Design the piece that holds a micro servo under the palm of a robotic hand, where it drives the thumb. Datum is the servo's shaft: u runs along the case, v across it toward the wrist.

1. The case is 23 x 12.2 mm, from u -6 to 17 and centred on v 0. Its ears rest on the carrier and have 2.2 mm holes at u -8.5 and 19.5.
2. The servo's lead, with its plug already fitted, leaves the end wall at u -6, behind the ears.
3. Two M2 screws come through spacers 4 mm across, at (5.8, -10.2) and (-13.6, -2.7).
4. The crank pulls or pushes with up to 46 N along u, 21 mm beyond the ears' seat.
5. The thumb's bearings begin at u 25. The cases of three finger servos pass beside the carrier, with corners rounded to 0.8 mm. Before rounding, the nearest corners of two are at (10.9, -11.9) and (-17, -1.3), and the end wall of the third runs from (-6.8, -12.6) to (-18.5, -9.2).
6. 500 are needed a year, for dry indoor use.

A closed window would force the lead and its plug through the frame before the servo could seat. I make a fork instead, open toward the wrist, which slides over the case from the side.

All four screws need threads in the carrier itself, so it is 3 mm aluminium 5052-H32, laser cut, tapped M2 and black anodised. In 3 mm an M2 screw gets seven turns.

The opening is 23.3 mm long, 0.3 mm more than the case. Two arms 5.5 mm wide carry the ears, and lugs of 3.2 mm radius surround the spacer screws. The outline clears the finger servos' cases by about 0.4 mm.

The crank's force tips the servo: 46 x 21 = 966 N mm over a 28 mm ear pitch is about 35 N at each ear. The neck at the far inside corner is about 3 mm wide. The ear's screw lies 5 mm off the neck's section and 6.2 mm to its side, so the neck bends and twists: 35 x 5/(3 x 3²/6) = 39 MPa in bending and 35 x 6.2/(0.208 x 3³) = 39 MPa in shear. Together that is √(39² + 3 x 39²) = 78 MPa, well below the yield of about 190 MPa. That corner has a 1 mm radius.

The part in build123d (millimetres):

```python
"""Thumb carrier. A fork, open toward the wrist: it slides over the servo from the side, so that the lead has no window to pass.

Drawn in the palm's axes: x toward the fingertips, y toward the thumb. The servo's shaft is at (21, -1.5), and u points 99 degrees
anticlockwise from x. The ears rest on the face at z = 0, the spacers on the face at z = 3."""

import cmath
import math
from collections import namedtuple
from build123d import *

SEGMENT_T = 4               # here it only sets the depth of the through holes
M2 = 2
Digit = namedtuple("Digit", "at splay offset flexion")
FINGERS = {
    "index": Digit((72, 25.5), 12, 0.5, -1),
    "middle": Digit((81.5, 4.5), 3, 2, -6),
    "ring": Digit((76.5, -17), -7, -0.5, -8),
    "little": Digit((64, -38.5), -15, 3.5, 0),
}
DIGITS = {**FINGERS, "thumb": Digit((27.3, 34), 99, 0, 40)}
SERVO_L = 23
SERVO_W = 12.2
SERVO_NOSE = 6
SERVO_MID = SERVO_L / 2 - SERVO_NOSE
EAR_PITCH = 28
EAR_HOLES = [(SERVO_MID + k * EAR_PITCH / 2, 0) for k in (-1, 1)]
WINDOW_PLAY, WINDOW_R = 0.3, 1
SERVO_BACK = 37             # finger servo's shaft behind the knuckle
THUMB_SERVO = (21, -1.5)
CARRIER_POSTS = [(30.2, 5.8), (25.8, -14.5)]
CARRIER_T, CARRIER_SPINE, CARRIER_ARM, CARRIER_LUG_R = 3, 4.5, 5.5, 3.2


def xy(z):
    return z.real, z.imag


def turn(degrees):
    return cmath.rect(1, math.radians(degrees))


def heading(z):
    return math.degrees(cmath.phase(z))


def spot(digit, along, across=0, origin=None):
    """A place on the palm, measured along a digit and across it."""
    return xy(complex(*(origin or digit.at)) + complex(along, across) * turn(digit.splay))


def face_of(bends):
    """A face from (start, middle, end) of each arc, with straight lines between them."""
    edges = []
    for (a, m, b), (after, _, _) in zip(bends, bends[1:] + bends[:1]):
        if abs(a - b) > 1e-6:
            edges.append(Edge.make_three_point_arc(xy(a), xy(m), xy(b)))
        if abs(b - after) > 1e-6:
            edges.append(Edge.make_line(xy(b), xy(after)))
    return Face(Wire(edges))


def round_discs(*discs):
    """The outline drawn tight round discs (x, y, r), anticlockwise; a negative r is a hollow."""
    ring = [(complex(x, y), r) for x, y, r in discs]
    normals = [turn(heading(q - p) - math.degrees(math.acos((r - s) / abs(q - p)))) for (p, r), (q, s) in zip(ring, ring[1:] + ring[:1])]
    bends = []
    for (p, r), n_in, n_out in zip(ring, normals[-1:] + normals, normals):
        sweep = heading(n_out / n_in) % 360 - (360 if r < 0 else 0)
        bends.append((p + r * n_in, p + r * n_in * turn(sweep / 2), p + r * n_out))
    return face_of(bends)


def servo_shaft(name):
    return spot(DIGITS[name], -SERVO_BACK, DIGITS[name].offset) if name in FINGERS else THUMB_SERVO


def servo_spot(name, along, across=0):
    return spot(DIGITS[name], along, across, servo_shaft(name))


THUMB_EAR_SCREWS = [servo_spot("thumb", *hole) for hole in EAR_HOLES]


def holes(d, *places):
    """Through holes in the plate that is being built."""
    with Locations(*places):
        Hole(d / 2, depth=2 * SEGMENT_T)


r, side = CARRIER_ARM / 2, (SERVO_W + WINDOW_PLAY) / 2
near, far = (SERVO_MID + k * ((SERVO_L + WINDOW_PLAY) / 2 + r) for k in (-1, 1))
with BuildPart() as carrier:
    with BuildSketch():
        add(round_discs((*CARRIER_POSTS[1], CARRIER_LUG_R), (*servo_spot("thumb", near, r - side - CARRIER_SPINE), r), (*CARRIER_POSTS[0], CARRIER_LUG_R),
                        (*servo_spot("thumb", far, 1 - side), r), (*servo_spot("thumb", far, side - r), r), (*servo_spot("thumb", near, side - r), r)))
        with Locations(servo_spot("thumb", SERVO_MID, side)):
            RectangleRounded(SERVO_L + WINDOW_PLAY, 4 * side, WINDOW_R, rotation=DIGITS["thumb"].splay, mode=Mode.SUBTRACT)
    extrude(amount=CARRIER_T)
    holes(M2, *CARRIER_POSTS, *THUMB_EAR_SCREWS)

result = carrier.part
```
